Please do the joint plate at the foot of a lifting mast; a turning unit bolts up under it. Origin on the mast's axis.

The mast is a 150 mm square tube with 10 mm walls, standing on top, with a 10 mm rib at the middle of each face reaching 62 mm out. The unit's top plate has eight M12 threads on a 250 mm circle, the first at 22.5°, and two 10 mm dowels at radius 127, at 45° and 225°. From that plate a motor 90 mm across stands up into the mast. Cables pass at y ±55 through 20 mm ports. Two pins with 30 mm heads lie flush in it at x ±67.5 and must not rise.

Loads: 6 kN hanging, 780 N m tilting, 850 N m turning. 40 a year.

What passes through sets the opening. A 130 mm square, the tube's inside, lets the motor up and just reaches the outer edge of the cable ports at 65 mm. It still laps 17.5 mm over each pin head, so the flange itself keeps the pins down.

The outside is a 290 mm disc, which carries the ribs out to 137 mm and leaves 20 mm beyond the bolt circle. Bolts at 22.5° straddle the ribs. The worst one pulls 6000 / 8 + 4 × 780 / (8 × 0.25) = 2.3 kN, light for M12. The turning load puts 850 / 0.254 = 3.3 kN on each dowel, 43 MPa.

It is laser cut from 20 mm S355. After welding it is ground square to the mast, to 19.5 mm, and drilled. The two dowel holes are reamed to 10 mm through flange and plate together, once these are aligned and bolted, and only then do the dowels go in.

The part in CadQuery (millimetres):

```python
"""Mast flange."""

import cadquery as cq

CLEAR = {4: 4.5, 5: 5.5, 6: 6.6, 8: 9, 10: 11, 12: 13.5, 16: 17.5, 20: 22}
PLATE = 20
GROUND = 0.5  # weldments are welded in jigs, stress-relieved and straightened; then this comes off their joint faces
FACED = PLATE - GROUND
MAST_W, MAST_H, MAST_WALL = 150, 150, 10
MAST_FLANGE_D = 290
MAST_BOLTS = (125, 22.5, 360, 8)  # radius, start angle, sweep, count
MAST_DOWELS = (127, 45, 360, 2)

opening = (
    cq.Workplane("XY")
    .rect(MAST_W - 2 * MAST_WALL, MAST_H - 2 * MAST_WALL)
    .extrude(PLATE)
    .edges("|Z")
    .fillet(10)
)

result = (
    cq.Workplane("XY")
    .circle(MAST_FLANGE_D / 2)
    .extrude(FACED)
    .cut(opening)
    .faces(">Z")
    .workplane(origin=(0, 0, FACED))
    .polarArray(*MAST_BOLTS)
    .hole(CLEAR[12])
    .faces(">Z")
    .workplane(origin=(0, 0, FACED))
    .polarArray(*MAST_DOWELS)
    .hole(10)
)
```
